- Tilting link between turret and forearm of a welding robot. Datum: shoulder axis (x); z runs to the elbow, y to the back.
- Clamped endwise on a Ø40 shaft at x ±113; turret cheeks stand at ±117. Keep within 103 mm of the axis at the front.
- A crank hub, Ø88 x 172, rocks on the same shaft inside the arm, between x ±86. Its web, x -75 to -34, comes out at the back.
- Elbow at z 660: two Ø80 taper bearings, cup backs at x ±87. A Ø144 forearm, 146 mm over its hubs, swings between them, 42° to 136° from the arm.
- Drive pin at y 181, z 80.5: two Ø55 x 17 taper bearings, cup backs at x 65 and 78. Load 4.7 kN, 11 kN at the end stops.
- Peak moment 650 N m.
- Two Ø40 x 40 buffers with M8 studs stand on the back: at x -56, z 224 for the crank, and at x 16, y 92, z 397 for the forearm's tail, square to it at 137°.
- Also fixed to the arm: a switch bracket on the back (two M4, x 0, z 274 and 306) and a hole for its lead; a plate over the front window (six M4); a cap on each side of the elbow (three M4); a cable clip and an earth lug inside (M6).
- Three 7 mm cables run inside to the forearm and are fitted by hand.
- Spatter; 400 a year.

This arm moves, so it has to be light, and it joins three pivots, a hollow for the crank and a way for cables. A sand casting in A356 does that in one piece.

The body is a box of 190 x 138 mm with walls of 7 to 8 mm. Its weakest stretch is above the root barrel, where a window for crank and cables takes about 135 mm of the back wall. There the section modulus is about 104 cm³, and 650 N m gives 6 MPa, and the end stop's 11 kN on a lever of about 140 mm gives 15 MPa, so the thin wall is strong enough.

The barrel is open below, because the crank goes in from there before the shaft. Two faced bosses inside hold it endwise. The fork is 154 mm wide at its middle, and a notch in its root lets the cables through. A front window admits a hand. The lever's Ø72 boss runs into the side wall through a gusset. After casting, the arm is bored and faced from both sides; for the second side it is located from the finished bores.

The model, in FreeCAD:

```python
"""Lower arm."""

import math
import FreeCAD as App
import Part
from FreeCAD import Vector

LOWER_ARM_L = 660
LEVER_R = 198
LEVER_RISE = 24
DRAFT = 1
LEAD_IN = 0.4
PRESS = 0.05
PITCH = {3: 0.5, 4: 0.7, 5: 0.8, 6: 1, 8: 1.25, 10: 1.5, 12: 1.75, 30: 1.5, 32: 1.5}
CLEAR = {3: 3.4, 4: 4.5, 5: 5.5, 6: 6.6, 8: 9, 10: 11}
SIDES = (1, -1)


def polar(r, angle):
    return r * math.cos(math.radians(angle)), r * math.sin(math.radians(angle))


def circle(r, count, start=0, at=(0, 0)):
    return [(at[0] + x, at[1] + y) for x, y in (polar(r, start + 360 * k / count) for k in range(count))]


def grid(xs, ys):
    return [(x, y) for x in xs for y in ys]


def both(x):
    return x, -x


def box(x0, x1, y0, y1, r=0):
    return [(x, y, r) if r else (x, y) for x, y in ((x0, y0), (x1, y0), (x1, y1), (x0, y1))]


def mirrored(half):
    """A whole outline from its right half."""
    return [*half, *[(-p[0], *p[1:]) for p in reversed(half) if p[0]]]


def lean(depth, draft=DRAFT):
    """How far a drafted wall leans in over that depth."""
    return depth * math.tan(math.radians(draft))


def on(face, at, points):
    """Places on the face that looks along "+X" ... "-Z"; points are the two other coordinates, in x, y, z order."""
    k = "XYZ".index(face[1])
    normal = Vector(*[int(face[0] + "1") * (i == k) for i in range(3)])
    return [App.Placement(Vector(*p[:k], at, *p[k:]), App.Rotation(Vector(0, 0, 1), normal)) for p in points]


def outline(points, axis, at=0):
    """A closed outline across "X", "Y" or "Z"; a third number rounds that corner."""
    k = "XYZ".index(axis)
    corners = [Vector(*p[:k], at, *p[k:2]) for p in points]
    turns = []
    for i, (p, corner) in enumerate(zip(points, corners)):
        if len(p) > 2:
            r = p[2]
            back = (corners[i - 1] - corner).normalize()
            ahead = (corners[(i + 1) % len(corners)] - corner).normalize()
            half = back.getAngle(ahead) / 2
            reach = r / math.tan(half)
            middle = corner + (back + ahead).normalize() * (r / math.sin(half) - r)
            turns.append((corner + back * reach, middle, corner + ahead * reach))
        else:
            turns.append((corner,))
    edges = []
    for i, turn in enumerate(turns):
        edges.append(Part.LineSegment(turns[i - 1][-1], turn[0]).toShape())
        if len(turn) > 1:
            edges.append(Part.Arc(*turn).toShape())
    return Part.Wire(edges)


def inset(points, by):
    """A rectangular outline, moved in all round."""
    middle = [sum(p[i] for p in points) / len(points) for i in (0, 1)]
    return [(*[c - math.copysign(by, c - m) for c, m in zip(p, middle)], *[r - by for r in p[2:]]) for p in points]


def prism(axis, start, end, points, draft=0):
    """Extrudes an outline along "X", "Y" or "Z"; only rectangles take a draft."""
    wire = outline(points, axis, start)
    if draft:
        far = outline(inset(points, lean(abs(end - start), draft)), axis, end)
        return Part.makeLoft([wire, far], True, True)
    return Part.Face(wire).extrude(Vector(*[(end - start) * (axis == a) for a in "XYZ"]))


def drafted(axis, start, parting, end, points):
    """The two halves of a block that tapers both ways from a mould's parting."""
    return [prism(axis, parting, to, points, DRAFT) for to in (start, end)]


def turned(profile, at=(0, 0)):
    """Revolves (radius, x) points about an axis along X, through the point at (y, z)."""
    face = Part.Face(outline([(x, r, *corner) for r, x, *corner in profile], "Z"))
    return face.revolve(Vector(0, 0, 0), Vector(1, 0, 0), 360).translated(Vector(0, *at))


def rod(start, end, d, at=(0, 0)):
    return turned(box(0, d / 2, start, end), at)


def seat(mouth, floor, d, at=(0, 0)):
    """A bore with a lead-in at its mouth."""
    way = math.copysign(1, mouth - floor)
    return turned([(0, floor), (d / 2, floor), (d / 2, mouth - way * LEAD_IN), (d / 2 + LEAD_IN + 1.5, mouth + 1.5 * way), (0, mouth + 1.5 * way)], at)


def hole_tool(d, depth, kind, spare=3):
    r, mouth = d / 2, 1
    if kind == "blind tap":
        core, deep = r - PITCH[d] / 2, depth + spare * PITCH[d]
        floor = [(r, -depth), (core, -depth), (core, -deep), (0, -deep - core * math.tan(math.radians(20)))]
    else:
        floor = [(r, -depth - 0.5), (0, -depth - 0.5)]
    face = Part.Face(outline([(0, mouth), (r, mouth), *floor], "Y"))
    return face.revolve(Vector(0, 0, 0), Vector(0, 0, 1), 360)


def drill(shape, *patterns):
    """Cuts hole patterns (places, d, depth, kind): "through", "tap" (through) or "blind tap"."""
    for places, d, depth, kind in patterns:
        tool = hole_tool(d, depth, kind)
        for place in places:
            shape = shape.cut(tool.transformed(place.toMatrix()))
    return shape


BUFFER_L = 40
BUFFER_STUD = (8, 10)
WALL = 7  # of the aluminium castings
ROOT_X, ELBOW_HUB_X, CUP_SEAT = 113, 73, 14  # hub faces on the two shafts; the bearing's shoulder lies this far outside them
SHAFT_D, MAIN_BEARING_D, MAIN_SEAL_D = 40, 80, 72


def main_seats(hub_x, face_x, at=(0, 0)):
    """Seats for a taper roller bearing and its lip seal, on both sides."""
    tools = []
    for s in SIDES:
        tools.append(seat(s * (hub_x + CUP_SEAT), s * (hub_x + 1), MAIN_SEAL_D, at))
        tools.append(seat(s * face_x, s * (hub_x + CUP_SEAT), MAIN_BEARING_D - PRESS, at))
    return tools


ARM_X, ARM_Y, ROOT_R, ELBOW_BOSS_R, ELBOW_BOSS_X = 95, 69, 100, 67, 122
FORK_X, CROTCH_Z, CROTCH_R, NOTCH_X, NOTCH_Z = 77, 465, 58, 27, 441
ACCESS_Y = -72
ACCESS_SCREWS = grid(both(71), (182, 297, 412))
ARM_STUDS = grid((13, -25), [235])  # in the back wall, for a cable clip and an earth lug
ELBOW_SCREWS = circle(59, 3, 90)
LEVER_AT, LEVER_BOSS_R, LEVER_IN, GUSSET_Z = polar(LEVER_R, LEVER_RISE), 36, 48, 186
PIN_SEAT_D, PIN_BORE_D, PIN_SHOULDERS, LEVER_FACES = 55 - PRESS, 48, (65, 78), (51.5, 91.5)  # for two bearings 32006
ROOT_BLEND = 5  # where the arm grows out of its barrel
CRANK_X, THRUST_BOSS_R, CRANK_PLAY = 86, 24, 0.05  # the crank's bearings lie between two faced bosses in the barrel
STRETCHED = 137
TOE_BUFFER = (-56, 224)
TUBE_R, TAIL_BUFFER_X, TAIL_BUFFER_Z = 72, 16, -255  # the forearm's radius, and the place under it that meets the buffer
TAIL_BUFFER = (App.Placement(Vector(0, 0, LOWER_ARM_L), App.Rotation(Vector(1, 0, 0), 180 - STRETCHED))
               * App.Placement(Vector(TAIL_BUFFER_X, -TUBE_R - BUFFER_L, TAIL_BUFFER_Z), App.Rotation(Vector(1, 0, 0), -90)))
RAMP_TOP, RAMP_FOOT = (tuple(TAIL_BUFFER.multVec(Vector(0, y, 0)))[1:] for y in (21, -36))  # its seat on the lower arm
RAMP_Z = TAIL_BUFFER.Base.z - 6
ANGLE_SWITCH_Z = 290
FINGER_BOLTS = both(16)
LEAD_HOLE = (40, 272)
LOWER_ARM_HOLES = {
    "buffers": ([*on("+Y", ARM_Y, [TOE_BUFFER]), TAIL_BUFFER], BUFFER_STUD[0], BUFFER_STUD[1] + 1, "blind tap"),
    "finger": (on("+Y", ARM_Y, grid([0], [ANGLE_SWITCH_Z + z for z in FINGER_BOLTS])), 4, WALL, "tap"),
    "lead": (on("+Y", ARM_Y, [LEAD_HOLE]), 10, WALL, "through"),
    "access": (on("-Y", ACCESS_Y, ACCESS_SCREWS), 4, 10, "tap"),
    "harness": (on("+Y", ARM_Y, ARM_STUDS), 6, WALL, "tap"),
    "caps": ([p for s, face in zip(SIDES, ("+X", "-X")) for p in on(face, s * ELBOW_BOSS_X, [(y, z + LOWER_ARM_L) for y, z in ELBOW_SCREWS])], 4, 8, "blind tap"),
}
CLAMP_WAYS = [[*circle(75, 2, 45 * s), (53 * s, LOWER_ARM_L - 10)] for s in SIDES]  # clamping screws pass the upper wall and seat on the lower
CLAMP_HOLES = [(on(face, s * x, [p for p in CLAMP_WAYS[k] if (p[1] > 300) == (x > ROOT_X)]), d, depth, "through")
               for s, face in zip(SIDES, ("+X", "-X")) for k, d in ((s < 0, 16), (s > 0, CLEAR[6])) for x, depth in ((ROOT_X, 10), (ELBOW_BOSS_X, 48))]


def wedge(x, y, r=0):
    """A section 2x wide at the parting y = 0, drafted both ways to y."""
    corner = (r,) if r else ()
    return mirrored([(x - lean(y), -y, *corner), (x, 0), (x - lean(y), y, *corner)])


def lower_arm_casting():
    root = rod(-120, 120, 2 * ROOT_R)
    root = root.common(prism("Z", -110, 110, wedge(ROOT_X + 4, 110)))

    bosses = rod(-130, 130, 2 * ELBOW_BOSS_R, (0, LOWER_ARM_L))
    bosses = bosses.common(prism("Z", LOWER_ARM_L - 80, LOWER_ARM_L + 80, wedge(ELBOW_BOSS_X + 3.5, 80)))

    lever = rod(40, 100, 2 * LEVER_BOSS_R, LEVER_AT)
    touch = [(LEVER_AT[0] + y, LEVER_AT[1] + z) for y, z in (polar(LEVER_BOSS_R, a) for a in (LEVER_RISE - 90, 60))]
    lever = lever.fuse(prism("X", 40, 100, [(60, -10), *touch, (60, GUSSET_Z)])).removeSplitter()
    lever = lever.common(prism("Z", -20, 200, [(LEVER_IN, 0), (ARM_X, 0), (ARM_X - lean(230), 230), (LEVER_IN + lean(230), 230)]))

    ramp = prism("X", -40, 60, [RAMP_FOOT, (RAMP_FOOT[0], RAMP_TOP[1] - 6), (*RAMP_TOP, 2)])
    ramp = ramp.common(prism("Y", ARM_Y - 6, ARM_Y + 40, box(TAIL_BUFFER_X - 21, TAIL_BUFFER_X + 21, 340, 440), DRAFT))

    casting = prism("Z", 0, LOWER_ARM_L + ARM_Y, wedge(ARM_X, ARM_Y, 5))
    casting = casting.common(prism("X", -100, 100, box(-ARM_Y - 1, ARM_Y + 1, -ARM_Y, LOWER_ARM_L + ARM_Y, ARM_Y - 0.5)))
    casting = casting.fuse(root)
    # the arm's outline on the barrel
    blend = [e for e in casting.Edges
             if all(abs(math.hypot(v.Y, v.Z) - ROOT_R) < 0.01 and abs(v.X) < ARM_X + 1 for v in e.Vertexes)]
    casting = casting.makeFillet(ROOT_BLEND, blend)
    plate = prism("Y", 2 - ARM_Y, ACCESS_Y, box(-84, 84, 170, 424, 6), draft=10)
    return casting.multiFuse([bosses, lever, ramp, plate]).removeSplitter()


def lower_arm_core():
    """The pieces of the core, to be cut from the casting."""
    x, y = ARM_X - 1 - WALL, ARM_Y - WALL
    half = [(0, CRANK_X - 2), (THRUST_BOSS_R - 1, CRANK_X - 2), (THRUST_BOSS_R, CRANK_X + 2), (32, CRANK_X + 4, 3), (32, 104, 4), (ROOT_R - WALL, 104, 5)]
    barrel = turned([*[(r, -h, *corner) for r, h, *corner in half], *reversed(half)])

    hollow = prism("Z", 40, CROTCH_Z + 15, box(-x, x, -y, y, 5))
    hollow = hollow.cut(prism("Y", -ARM_Y, ARM_Y, box(*both(-FORK_X - WALL), CROTCH_Z - WALL, LOWER_ARM_L, CROTCH_R + WALL)))
    hollow = hollow.cut(prism("Y", y + 1, y - 14, box(-ARM_X, TOE_BUFFER[0] + 22, TOE_BUFFER[1] - 20, TOE_BUFFER[1] + 20, 8), 5))  # backing for the buffers
    hollow = hollow.cut(prism("Y", y + 1, y - 18, box(-ARM_X, ARM_X, RAMP_Z - 10, RAMP_Z + 10), 5))
    return [
        hollow,
        barrel,
        *drafted("Y", -88, 0, 88, [(-FORK_X, CROTCH_Z, CROTCH_R), (FORK_X, CROTCH_Z, CROTCH_R), (FORK_X, LOWER_ARM_L + 90), (-FORK_X, LOWER_ARM_L + 90)]),
        *drafted("Y", -86, 0, 40, box(*both(-NOTCH_X - 1), NOTCH_Z - 1, CROTCH_Z + 20, 8)),  # the cables' way into the forearm
        prism("Y", 5 - y, -98, box(-58, 58, 200, 395, 15), draft=DRAFT),  # access window
        prism("Y", 0, 118, box(-80, 55, -120, 172, 10), draft=DRAFT),  # window for the crank and the cables
        *drafted("Y", -55, 0, 50, box(*both(-CRANK_X - 3), -120, -50, 4)),  # the crank goes in from below
        *[turned([(0, -149), (r, -145), (r, 145), (0, 149)], (0, z)) for r, z in ((SHAFT_D / 2 - 4, 0), (32, LOWER_ARM_L))],
    ]


def pair_seats(faces, shoulders, at=(0, 0), d=PIN_SEAT_D, bore=PIN_BORE_D):
    """Seats for two taper roller bearings, back to back."""
    return [rod(*shoulders, bore, at), *[seat(face, shoulder, d, at) for face, shoulder in zip(faces, shoulders)]]


arm = lower_arm_casting()
cuts = lower_arm_core()
for s in SIDES:
    cuts.append(rod(s * ROOT_X, s * (ROOT_X + 10), 2 * ROOT_R + 4))
    cuts.append(rod(s * ELBOW_BOSS_X, s * (ELBOW_BOSS_X + 10), 2 * ELBOW_BOSS_R + 4, (0, LOWER_ARM_L)))
    cuts.append(seat(s * ROOT_X, 0, SHAFT_D))
    cuts.append(rod(0, s * (CRANK_X + CRANK_PLAY), 2 * THRUST_BOSS_R + 2))
cuts += main_seats(ELBOW_HUB_X, ELBOW_BOSS_X, (0, LOWER_ARM_L))
cuts += pair_seats(LEVER_FACES, PIN_SHOULDERS, LEVER_AT)
for tool in cuts:
    arm = arm.cut(tool)
arm = drill(arm, *LOWER_ARM_HOLES.values(), *CLAMP_HOLES)

result = arm.removeSplitter()
Part.show(result)
```
